Between the two side plates of a motor nacelle we need a cross wall that keeps them square. The motor in front pulls with 18 N and twists with 0.35 N m.

Measure up from the plates' lower edge. The plates are 4 mm thick, 42 mm high and 48 mm apart inside. Each has an upright slot, 4.3 mm wide, from 17.85 to 32.15 mm up. A tray 4 mm thick closes the bottom between them. On the tray, running fore and aft through the wall's place, lies a speed controller: 18 mm wide and 12 mm high with its terminals. It is slid in from behind after the nacelle is glued, and air must flow along it.

Twenty a year, to be glued up by hand without a fixture.

The wall must hold two plates square, set itself in place for gluing and let the controller through. A flat piece of laser-cut plywood does all three for very little.

I take 4 mm, to fill the plates' slots. The body is 48 mm wide and stands on the tray, up to the plates' upper edge, so it sets their distance over 38 mm of height. A tenon on each side, 14 mm high and 4 mm long, goes through the plate and ends flush outside. With 0.15 mm of play a side the nacelle pushes together by hand and stays square while the glue cures.

A notch 22 mm wide is cut from the bottom to 18 mm above the plates' lower edge. It leaves 2 mm on each side of the controller and 2 mm over its terminals, for sliding it in and for air. Above the notch 24 mm of wood remains, level with the tenons, where it ties the plates together.

The model, in build123d:

```python
"""Nacelle web. It stands on the tray; the speed controller and its cooling air pass through the notch.

y points up, and y = 0 lies 8 mm above the plates' lower edge.
"""

from build123d import *

MOTOR_Z = 13
NACELLE_W = 56
NACELLE_H = 42
NACELLE_T = 4
WEB_T = 4
WEB_TENON = (10, 24)
TRAY_T = 4
WEB_NOTCH = (22, 10)
NACELLE_IN = NACELLE_W / 2 - NACELLE_T
NACELLE_BOTTOM = MOTOR_Z - NACELLE_H / 2
TRAY_Z = NACELLE_BOTTOM + TRAY_T
CUT = Mode.SUBTRACT


def patch(xs, ys, r=0, grow=0):
    """A rectangle between two x and two y, with corner radius r."""
    w, h = abs(xs[1] - xs[0]) + 2 * grow, abs(ys[1] - ys[0]) + 2 * grow
    with BuildSketch() as sketch:
        with Locations((sum(xs) / 2, sum(ys) / 2)):
            RectangleRounded(w, h, r) if r else Rectangle(w, h)
    return sketch.sketch


def about(half, middle=0):
    return middle - half, middle + half


with BuildPart() as web:
    with BuildSketch():
        add(patch(about(NACELLE_IN), (TRAY_Z, NACELLE_BOTTOM + NACELLE_H)))
        add(patch(about(NACELLE_W / 2), WEB_TENON))
        add(patch(about(WEB_NOTCH[0] / 2), (NACELLE_BOTTOM, WEB_NOTCH[1]), 2), mode=CUT)
    extrude(amount=WEB_T)

result = web.part
```
